Live heater terminals on a round furnace casing are boxed in by a guard. This piece is the guard's floor, where the supply cables enter from below.

- Casing: 1000 mm radius, upright. The floor is welded to it without a gap that a finger could pass.
- The guard is 540 mm wide. Its flat front lies 1160 mm from the casing's axis, and its 3 mm side sheets stand on the floor's two ends.
- Two cables, 31 mm thick, each in an M50 gland: 55 mm across flats, thread 11 mm long, locknut 5 mm thick. Both glands must be free for a spanner.
- The cables are tied to an upright 12 mm rail, which is welded to the floor on its centre line, 60 mm behind the front.
- Indoors; 25 a year.

A flat plate does it, laser-cut from mild steel and welded in. The back edge is an arc of 1000 mm radius, so it meets the casing all along. The plate is 160 mm deep in the middle and 196 mm at its ends.

Thickness is bounded by the glands: their 11 mm thread must pass the plate and a 5 mm locknut. At 4.76 mm the two take 9.8 mm, and the plate is still stiff enough for a spanner on an M50 thread.

The holes are 50.3 mm wide, in line with the rail and 48 mm to each side of it, so each cable rises close beside what it is tied to. The hexagons are about 64 mm across corners, which leaves 32 mm between them for the spanner under the floor. The locknuts above are as wide, and there the rail stands in the gap, 10 mm from their corners. So each locknut is held from the side away from the rail, while its gland is turned from below.

CAD program (CadQuery, mm):

```python
"""Gland plate.

The origin is the middle of the front edge, on the underside; the casing's axis is at x = -1160.
"""

import math
import cadquery as cq

T3 = 3.04
T5 = 4.76
SHELL_D = 2000
SHELL_R = SHELL_D / 2
GUARD_W = 540
GUARD_R = 1160
GLAND_D = 50
GLAND_R = 1100
GLAND_Y = 48

GUARD_DEPTH = GUARD_R - math.sqrt(SHELL_R**2 - (GUARD_W / 2 - T3) ** 2)

result = (
    cq.Workplane("XY")
    .moveTo(-GUARD_DEPTH / 2, 0)
    .rect(GUARD_DEPTH, GUARD_W)
    .extrude(T5)
    .pushPoints([(GLAND_R - GUARD_R, side * GLAND_Y) for side in (-1, 1)])
    .circle((GLAND_D + 0.3) / 2)
    .cutBlind(T5)
    .pushPoints([(-GUARD_R, 0)])
    .circle(SHELL_R)
    .cutBlind(T5)
)
```
